Half of a toy gearmotor's case, this part carries the gears and takes the output's 0.12 N m into a plate 11 mm below the seam, drilled 3.7 mm on a 6 mm grid through the output axis; 40,000 a year, indoors. From that axis at the seam, x toward the motor: the hollow output shaft, 5.5 mm across, ends 9.9 mm down and lets a 3 mm hexagon bar through; a gear wheel round it has its underside 1.2 mm down; a 2 mm pin at x = 11.44 reaches 9.2 mm down and carries a 16.3 mm crown gear with its back 4.1 mm down. The motor, 20 mm across, 15 over flats and 25 long, starts at x = 24.44, with collars of 6 x 1.6 mm in front and 10 x 2 mm behind. A wall stands at x = 52, and a floor's edge at x = -8, 10 mm to one side.

Bearings, pin seat and motor cradle all open toward the seam, so one ABS moulding can hold them in line. Walls are 1.5 mm.

The output turns in a bearing 3 mm long with 0.13 mm of play. Under it a 1 mm lip takes the thrust, with a 4 mm hole for the hexagon bar. The same boss rises to 1.3 mm below the seam as a rest for the gear wheel, and is cut away beside the crown. The pin is pressed into a 1.98 mm seat, 5 mm deep.

Collar seats hold the motor's ends, and two ribs bear on its flat. The case is 24 mm wide and ends at x = 51.6. A square nose would run into the floor's edge; rounded to 11.5 mm it clears by 0.6 mm.

Four pegs at x = 12 and 24, 6 mm to either side, take the torque: 120 / (4 x 8.5) = 3.5 N each. Two pilot holes at x = 21 take the cover's screws.

The model, in build123d:

```python
"""Gearbox base. The output's bearing has a lip that takes its thrust. It rises as a rest for the first gear, and is cut away there beside the crown."""

from functools import cache
from math import copysign, cos, radians, sin, tan
from build123d import *

PITCH = 6
HOLE = 3.7
PEG_LENGTH, LEAD_IN = 2.8, 0.3
PEG_PLAY = 0.25  # across, between a peg's core and its hole: room for the rows of two blocks to shrink unlike
PEG_CRUSH, PEG_GRIP, CRUSH_RIB = 0.03, 1.2, 0.3
DRAFT = 0.6
END_PLAY = 0.1
WALL = 1.5
SCREW_PILOT = 1.75
SCREW_BOSS = 4.4
GEAR_MODULE = 0.5
SMALL_TEETH = 9
LARGE_TEETH = 37
GEAR_CENTRES = GEAR_MODULE * (SMALL_TEETH + LARGE_TEETH) / 2 - 0.06  # closer by half of what the bearings give under load
CROWN_BACK = -4.1
CROWN_FACE = (7.1, 8.1)
FIRST_WHEEL = (-1.2, 1)
LAST_WHEEL = (5.3, 9)
GEAR_PIN, GEAR_PIN_LENGTH, OUTPUT_SHAFT, GEAR_PLAY = 2, 20, 5.8, 0.13
OUTPUT_FOOT = -9.9
OUTPUT_BOSS = 8.6
OUTPUT_BEARING = 3
GEARBOX_WIDTH, GEARBOX_HALF = 24, 11
CAN_FLATS = 15
CAN_LENGTH = 25
CAN_NOSE = (6, 1.6)
CAN_TAIL = (10, 2)
CAN_X, CAN_PLAY = GEAR_CENTRES + 13, 0.1
GEARBOX_TAIL = CAN_X + CAN_LENGTH + CAN_TAIL[1] + 0.2
GEARBOX_SCREWS = [(21, -7.8), (21, 7.8)]
GEARBOX_PEGS = [(i * PITCH, j * PITCH) for i in (2, 4) for j in (-1, 1)]
UP = (Align.CENTER, Align.CENTER, Align.MIN)
SLOPE = tan(radians(DRAFT))


def rod(d, z0, z1, taper=0):
    """A round boss or core pin from z0 to z1, d across at z0; with taper 1 it narrows by the draft, with -1 it widens."""
    with BuildPart() as part:
        with BuildSketch(Plane.XZ):
            Polygon((0, z0), (d / 2, z0), (d / 2 - taper * SLOPE * abs(z1 - z0), z1), (0, z1), align=None)
        revolve(axis=Axis.Z)
    return part.part


def turned(*profile):
    """A solid of revolution about Z, from (radius, z) corners."""
    with BuildPart() as part:
        with BuildSketch(Plane.XZ):
            Polygon(*profile, align=None)
        revolve(axis=Axis.Z)
    return part.part


def stud(d, length):
    """A round stud along Z with draft and a lead-in; its root lies a little inside the face that it stands on."""
    tip = d / 2 - SLOPE * length
    return turned((0, -0.2), (d / 2, -0.2), (tip, length - LEAD_IN), (tip - LEAD_IN, length), (0, length))


@cache
def peg(hole=HOLE, length=PEG_LENGTH, crush=PEG_CRUSH, grip=PEG_GRIP, play=PEG_PLAY):
    """A stud for a hole of that size. It slips in freely, and its three ribs grip only over the last of the way."""
    crest, sunk = (hole + crush) / 2, hole / 2 - LEAD_IN
    with BuildPart() as part:
        add(stud(hole - play, length))
        with BuildSketch(*[Plane.XZ.rotated((0, 0, turn)) for turn in (90, 210, 330)]):
            Polygon((sunk, -0.2), (crest, -0.2), (crest, grip), (sunk, grip + 1), align=None)
        extrude(amount=CRUSH_RIB / 2, both=True)
    return part.part


def pointing(x, y, angle, z=0):
    """A place whose Z axis lies in the XY plane, at that angle from X."""
    return Location(Plane((x, y, z), x_dir=(0, 0, 1), z_dir=(cos(radians(angle)), sin(radians(angle)), 0)))


def output_shaft_d(z):
    """The output gear's hollow shaft, which has draft from its wheel toward the base."""
    return OUTPUT_SHAFT - 2 * SLOPE * (LAST_WHEEL[0] - z)


def gearbox_body(inset, height):
    with BuildPart() as part:
        with BuildSketch() as face:
            with Locations((GEARBOX_TAIL - inset, 0)):
                Rectangle(GEARBOX_TAIL + GEARBOX_WIDTH / 2 - 2 * inset, GEARBOX_WIDTH - 2 * inset, align=(Align.MAX, Align.CENTER))
            fillet(face.vertices().group_by(Axis.X)[0], GEARBOX_WIDTH / 2 - inset - 0.5)
        extrude(amount=height, taper=DRAFT)
    return part.part


def gearbox_half():
    """The half above the seam, with the motor's cradle."""
    inside = GEARBOX_HALF - WALL
    with BuildPart() as part:
        add(gearbox_body(0, GEARBOX_HALF))
        add(gearbox_body(WALL, inside), mode=Mode.SUBTRACT)
        with BuildSketch():
            with Locations((CAN_X - CAN_PLAY - 0.6, 0)):
                Rectangle(1.2, GEARBOX_WIDTH - WALL)
        extrude(amount=inside + 0.2, taper=-DRAFT)
        with Locations(*[(CAN_X + x, 0, CAN_FLATS / 2) for x in (5, 16)]):
            Box(1.2, GEARBOX_WIDTH - WALL, inside - CAN_FLATS / 2 + 0.2, align=UP)
        with Locations(*GEARBOX_SCREWS):
            add(rod(SCREW_BOSS + 0.6, 0, inside + 0.2, -1))
        with BuildSketch():  # webs that tie the bosses to the walls
            with Locations(*[(x, y + copysign(WALL, y)) for x, y in GEARBOX_SCREWS]):
                Rectangle(SCREW_BOSS, 2 * WALL)
        extrude(amount=inside + 0.2, taper=-DRAFT)
        with Locations(pointing(0, 0, 0)):
            add([rod(CAN_NOSE[0] + CAN_PLAY, CAN_X - 3, CAN_X), rod(CAN_TAIL[0] + CAN_PLAY, CAN_X + CAN_LENGTH, GEARBOX_TAIL + 1)], mode=Mode.SUBTRACT)
    return part.part


GEAR_PIN_TOP = GEARBOX_HALF - 0.2

inside, rest, lip = GEARBOX_HALF - WALL, FIRST_WHEEL[0] - END_PLAY, OUTPUT_FOOT - END_PLAY
neck = lip + OUTPUT_BEARING
with BuildPart() as part:
    add(gearbox_half(), rotation=(180, 0, 0))
    add(rod(OUTPUT_BOSS, rest, -inside - 0.2, -1))
    with Locations((GEAR_CENTRES, 0)):
        add(rod(2 * CROWN_FACE[1] + 1.4, rest, CROWN_BACK - 0.5, 1), mode=Mode.SUBTRACT)
    add([rod(output_shaft_d(neck) + GEAR_PLAY, neck, lip, 1), rod(OUTPUT_SHAFT + 0.4, rest, neck, 1), rod(HOLE + 0.3, lip, -GEARBOX_HALF)], mode=Mode.SUBTRACT)
    with Locations((GEAR_CENTRES, 0)):
        add(rod(5, CROWN_BACK - END_PLAY, -inside - 0.2, -1))
        add(rod(GEAR_PIN - 0.02, CROWN_BACK, GEAR_PIN_TOP - GEAR_PIN_LENGTH), mode=Mode.SUBTRACT)
    with Locations(*GEARBOX_SCREWS):
        add(rod(SCREW_PILOT + 0.05, 0, 0.5 - inside, 1), mode=Mode.SUBTRACT)
    with Locations(*[Location((x, y, -GEARBOX_HALF), (180, 0, 0)) for x, y in GEARBOX_PEGS]):
        add(peg())

result = part.part
```
